A coil spring presses a robot's castor arm down. This part stands on the deck, holds the spring's upper end and stops the arm's rise. Heights in mm are from the deck's top face.

- Deck: 4.76 thick, with one 5.5 hole under the part. With the arm in place, only its underside can be reached.
- Arm: pivots 68 ahead of the hole, at height 9. It has an 11 hole round this part, its middle 0.5 further from the pivot than the deck's hole, and a spring seat at height 14 when level.
- Spring: 19 outside, 1.8 wire, 47.5 long when free, 3.5 N/mm. It must press with 61 N when the arm is level.
- Rubber ring: 3 thick, 8.2 bore, 14 outside, bonded on as the upper stop. It must meet the arm's seat at 8° of rise.
- Upward pull: 300 N at that stop.
- Another plate lies at height 64. It is fitted after this part.
- Fitted by one person, without a spring compressor. 50 a year.

61 N needs 17.5 mm of squeeze, so the spring is 30 mm long when fitted and its upper seat lies at 44 mm. A head 21 mm across and 3 mm thick holds it there.

Below the head, a guide 14 mm across runs inside the spring's 15.4 mm bore. It ends in a shoulder for the rubber ring. At 8° the arm's seat has risen to 24.6 mm under the ring's far edge; with 3 mm of rubber, the shoulder lies at 27.6 mm. From there down, an 8 mm stem passes through the arm's 11 mm hole.

One M5 screw from below holds the post. With the spring still free, the post stands 17.5 mm off the deck. A 25 mm screw reaches 20.2 mm up, so it catches and draws the spring down. That asks for 22 mm of thread.

Round the thread, 30.6 mm² of aluminium bear 300 N at 10 MPa. But the tilted seat meets the ring at its far edge, 7 mm off the axis, and pushes it sideways with 42 N at a height of 24.6 mm. Together that bends the stem's foot with 3.1 N m, which is 74 MPa at a section modulus of 42.6 mm³. The total of 84 MPa is about a third of the 240 MPa at which 6061-T6 yields, so the stem holds.

All of it is round but for two flats on the head, so it is turned from bar, milled there, then anodised. A plain round post would turn with its screw: at a friction of 0.15, each kN of tension drags it round with 0.52 N m, and its narrow foot resists with 0.48. The flats, 19 mm across, take a spanner that holds the post from above until the screw is tight, before the next plate goes on. At that width the head still covers the whole spring.

The model, in build123d:

```python
"""Spring post."""

import math
from build123d import *

BOTTOM_Z = 56  # the deck's top face, from the floor, as are ARM_Z, PIVOT_Z, SPRING_Z and BUFFER_Z; the post itself starts at z = 0 on the deck
PITCH = {3: 0.5, 4: 0.7, 5: 0.8, 6: 1}
BREAK = 0.5  # lead-in chamfers
CASTOR_PLATE_T = 2
PIVOT_Y = 50
SPRING_Y = 118
ARM_T = 14
ARM_RISE = 8
ARM_Z = BOTTOM_Z + CASTOR_PLATE_T  # its underside, on the castor's plate
PIVOT_Z = ARM_Z + ARM_T / 2
SPRING_ARM = SPRING_Y - PIVOT_Y
SPRING_FITTED = 30
SPRING_SEAT = (20, 2)
SPRING_Z = ARM_Z + ARM_T - SPRING_SEAT[1]
STEM_D, GUIDE_D, SPRING_HEAD, BUFFER_T = 8, 14, (21, 3), 3
STEM_THREAD, STEM_DRILL = 22, 26  # M5: the screw is long enough to catch while the spring is still free
HEAD_FLATS = 19  # across the two flats, for a spanner against the screw's drag; no less than the spring's outside
BUFFER_Z = PIVOT_Z + (SPRING_ARM + GUIDE_D / 2) * math.tan(math.radians(ARM_RISE)) + (SPRING_Z - PIVOT_Z) / math.cos(math.radians(ARM_RISE))


def blind_hole(d, depth, full_d=0, full_depth=0, point=118):
    """A drilled hole along -z with its point, and a thread or a reamed length at its mouth."""
    tip = depth + d / 2 / math.tan(math.radians(point / 2))
    mouth = [(full_d / 2, 0), (full_d / 2, -full_depth), (d / 2, -full_depth)] if full_d else [(d / 2, 0)]
    return turned([(0, 0), *mouth, (d / 2, -depth), (0, -tip)])


def tapped_hole(m, thread, depth):
    return blind_hole(m - PITCH[m], depth, m, thread)


def turned(outline):
    """A body of revolution about z from its outline (r, z)."""
    with BuildPart(mode=Mode.PRIVATE) as body:
        with BuildSketch(Plane.XZ):
            Polygon(*outline, align=None)
        revolve(axis=Axis.Z)
    return body.part


GUIDE_Z, SPRING_TOP = BUFFER_Z + BUFFER_T - BOTTOM_Z, SPRING_Z + SPRING_FITTED - BOTTOM_Z
SPRING_POST_L = SPRING_TOP + SPRING_HEAD[1]
SPRING_POST = [(STEM_D / 2 - 0.3, 0), (STEM_D / 2, 0.3), (STEM_D / 2, GUIDE_Z), (GUIDE_D / 2 - BREAK, GUIDE_Z), (GUIDE_D / 2, GUIDE_Z + BREAK),
               (GUIDE_D / 2, SPRING_TOP), (SPRING_HEAD[0] / 2, SPRING_TOP)]

body = turned([(0, 0), *SPRING_POST, (SPRING_HEAD[0] / 2, SPRING_POST_L - BREAK), (SPRING_HEAD[0] / 2 - BREAK, SPRING_POST_L), (0, SPRING_POST_L)])
hole = tapped_hole(5, STEM_THREAD, STEM_DRILL)
with BuildPart() as post:
    add(body)
    with Locations(Rot(180, 0, 0)):
        add(hole, mode=Mode.SUBTRACT)
    with Locations((0, 0, SPRING_TOP)), GridLocations(HEAD_FLATS + SPRING_HEAD[0], 0, 2, 1):  # only the head reaches out this far
        Box(SPRING_HEAD[0], SPRING_HEAD[0], SPRING_HEAD[0], mode=Mode.SUBTRACT)

result = post.part
```
